Two indicator lamps and an infrared receiver sit under the white cover of a window cleaning robot, and this dark pane hides them while letting their signals through. It fits a recess 1 mm deep, 31.2 mm wide at its foot and 50.3 mm wide 35.8 mm higher, closed by an arc that peaks 41.3 mm above the foot, with its corners rounded to 1.65 mm; the skin around it is curved to a radius of 230 mm, as a cylinder across the body near the foot and as a sphere from 9.9 mm above it. Measured from the middle of the recess's foot, the 3 mm lamps stand at 11 mm either side and 25.4 mm up, with their tips 0.4 mm above the skin, and the receiver looks out through a 19 mm hole centred 11.9 mm up; expect window cleaner, sun and 100,000 pieces a year.

Tinted polycarbonate looks black yet passes infrared, so the receiver needs no hole. The lamps do get holes, 3.6 mm across, because the tint would dim them; their tips fill these nearly flush.

Bare polycarbonate does not stand up to the use: window cleaner with ammonia crazes it, and sun weathers it. So after moulding, and before I bond it down, the pane gets a UV-absorbing silicone hard coat, about 0.01 mm thick as on car headlamps, over its face, its edge and the lamp holes. The back is masked and stays bare, because glue holds poorly on such a coat. The coat is too thin to matter to the fit, so the program leaves it out of the shape.

The pane follows the cover's curve on both faces. It is 1.2 mm thick, so it fills the recess and stands 0.2 mm proud, which hides small differences in depth better than a flush joint. Its outline is 0.15 mm smaller than the recess all round.

It is injection moulded in a polished tool. A gate mark on the face or the edge would show, and one on the back, which I bond down, would lift the pane. So I gate it on a tapered pip, 1.6 mm across at its root, that hangs from the back into the receiver's opening, near the edge and away from the line of sight.

CAD program (CadQuery, mm):

```python
"""Window, in the robot's own frame: x across, y up the body, z off the glass, from the fan's axis at the body's middle.

The middle of the recess's foot is at x = 0, y = 65.15, where the cover's skin is at z = 74.8.
"""

import math
import cadquery as cq

WHEEL_Y = 75                      # wheel axes from the fan axis
DOME_Z, DOME_R = 74.8, 230
WINDOW_FOOT, WINDOW_SHOULDER, WINDOW_TOP = (15.5, 65.3), (25, 101), 106.3
INLAY = 1
PROUD = 0.2
LAMPS = [(-11, 90.5), (11, 90.5)]
PIP_D = 1.6
PIP_L = 3.4
WINDOW_GATE = (0, 70, 71)


def lean(height, angle):
    return height * math.tan(math.radians(angle))


def dome(depth):
    """The crown of the cover, depth under its skin: a cylinder along the body with a round end past the wheel axes."""
    r = DOME_R - depth
    return (
        cq.Workplane("XY", origin=(0, WHEEL_Y, DOME_Z - DOME_R))
        .moveTo(0, -WHEEL_Y)
        .lineTo(r, -WHEEL_Y)
        .lineTo(r, 0)
        .threePointArc((r * math.sqrt(0.5), r * math.sqrt(0.5)), (0, r))
        .close()
        .revolve(360, (0, 0), (0, 1))
    )


def gate_pip(tip, length=PIP_L):
    """A tapered pip that reaches up from its tip into the back of an inlay."""
    return cq.Workplane(obj=cq.Solid.makeCone(PIP_D / 2 - lean(length, 1.5), PIP_D / 2, length, pnt=cq.Vector(*tip)))


(x0, y0), (x1, y1) = WINDOW_FOOT, WINDOW_SHOULDER

window = (
    cq.Workplane("XY", origin=(0, 0, 60))
    .moveTo(-x1, y1)
    .lineTo(-x0, y0)
    .lineTo(x0, y0)
    .lineTo(x1, y1)
    .threePointArc((0, WINDOW_TOP), (-x1, y1))
    .close()
    .extrude(20)
    .edges("|Z")
    .fillet(1.5)
)
lamps = cq.Workplane("XY", origin=(0, 0, 60)).pushPoints(LAMPS).circle(3.6 / 2).extrude(20)

# moulded; face, edge and lamp holes then get a UV-absorbing silicone hard coat, 0.01 thick and not drawn
result = (
    window
    .intersect(dome(-PROUD))
    .cut(dome(INLAY))
    .cut(lamps)
    .union(gate_pip(WINDOW_GATE))
)
```
